- Datum: motor axis, and the top of the deck through which the shaft rises.
- Job: pass a small gearmotor's torque to a pinion, and slip with a click when a child holds or pushes the carousel.
- Shaft: 3 mm, round up to 1 mm above the deck, then with a flat 1 mm from its centre up to 8 mm.
- Pinion: sits loosely on this part. Its bore is 6.0 mm at the top and 6.1 mm at the mouth, from 3.5 to 8.3 mm high. Below, a drum open from 0.7 to 3.5 mm has 15 saw teeth inside, valleys at 8.7 mm radius and crests at 8.0 mm.
- Drive is anticlockwise from above, against the teeth's short flanks.
- Torque: must carry 15 N mm and slip well below 74 N mm, the motor's limit.
- Runs without service in a dry room. Yearly need: 100,000.

Slipping has to come from something that bends thousands of times, so spring and hub are one acetal moulding: tough, low in friction, with no separate springs to fit.

Three arms trail behind their spokes inside the drum. Three divides into 15 teeth, so all the noses click together and the side forces balance. The noses reach 8.6 mm radius, 0.1 mm short of the valleys, and crests push them in by 0.6 mm.

Each arm is 1.2 mm thick, 2.8 mm high and about 11 mm long. As a straight beam at 2,700 MPa, its stress is 3 x 2700 x 1.2 x 0.6/(2 x 11²) = 24 MPa; its curve raises that to an estimated 31 MPa, still moderate for acetal. The estimated slip torque is 35 N mm, between the two limits; samples must confirm it.

The bore is flatted and rests on the step where the shaft's flat begins, which sets the height. The spindle tapers from 5.95 to 5.8 mm, leaving the pinion 0.1 mm a side to slip.

The part in CadQuery (millimetres):

```python
"""Clutch hub, with the motor's axis on Z and the top of the deck at Z = 55.5."""

from math import cos, degrees, radians, sin, sqrt, tan
import cadquery as cq

WALL = 2
SHAFT_D, SHAFT_FLAT, SHAFT_L = 3, 1, 10
FINGERS, FINGER_R, FINGER_ARC, FINGER_Z, SPOKE_W, SPINDLE_D = 3, (6.6, 7.8), 88, (56.2, 59), 2, 5.8
FINGER_NOSE = [(7.6, -6), (8.6, -1.2), (8.6, 0.4), (7.6, 7.2)]  # radius, angle
DECK_Z = 55.5
DECK_UNDER = DECK_Z - WALL


def slope(height, angle):
    return height * tan(radians(angle))


def polar(r, angle):
    return r * cos(radians(angle)), r * sin(radians(angle))


def post(d, root, tip, draft=0.6):
    """A drafted boss or core pin that has its diameter at the tip."""
    r = d / 2
    return (
        cq.Workplane("XZ")
        .polyline([(0, root), (r + slope(tip - root, draft), root), (r, tip), (0, tip)])
        .close()
        .revolve(360, (0, 0), (0, 1))
    )


def flatted(d, flat, z0, z1):
    """A round with a flat on its +X side."""
    y = sqrt((d / 2) ** 2 - flat**2)
    return (
        cq.Workplane("XY", origin=(0, 0, z0))
        .moveTo(flat, y)
        .threePointArc((-d / 2, 0), (flat, -y))
        .close()
        .extrude(z1 - z0)
    )


SHAFT_END = DECK_UNDER + SHAFT_L


def make_clutch_hub():
    start, spoke = FINGER_NOSE[0][1], FINGER_ARC + degrees(SPOKE_W / sum(FINGER_R))
    height = FINGER_Z[1] - FINGER_Z[0]
    plane = cq.Workplane("XY", origin=(0, 0, FINGER_Z[0]))

    nose = plane.polyline([polar(*p) for p in FINGER_NOSE]).close().extrude(height)
    web = (
        plane.rect(sum(FINGER_R) / 2, SPOKE_W, centered=(False, True))
        .extrude(height)
        .rotate((0, 0, 0), (0, 0, 1), spoke)
    )
    # each arm trails behind its spoke
    end = 2 * spoke - FINGER_ARC
    middle = (start + end) / 2
    inner, outer = FINGER_R
    arm = (
        plane.moveTo(*polar(inner, end))
        .threePointArc(polar(inner, middle), polar(inner, start))
        .lineTo(*polar(outer, start))
        .threePointArc(polar(outer, middle), polar(outer, end))
        .close()
        .extrude(height)
    )
    finger = arm.union(nose).union(web)

    hub = post(SPINDLE_D, FINGER_Z[0], SHAFT_END)
    for i in range(FINGERS):
        hub = hub.union(finger.rotate((0, 0, 0), (0, 0, 1), i * 360 / FINGERS))
    hub = hub.cut(post(SHAFT_D + 0.1, DECK_Z, DECK_Z + 1, 0))
    return hub.cut(flatted(SHAFT_D + 0.1, SHAFT_FLAT + 0.05, DECK_Z, SHAFT_END))


result = make_clutch_hub()
```
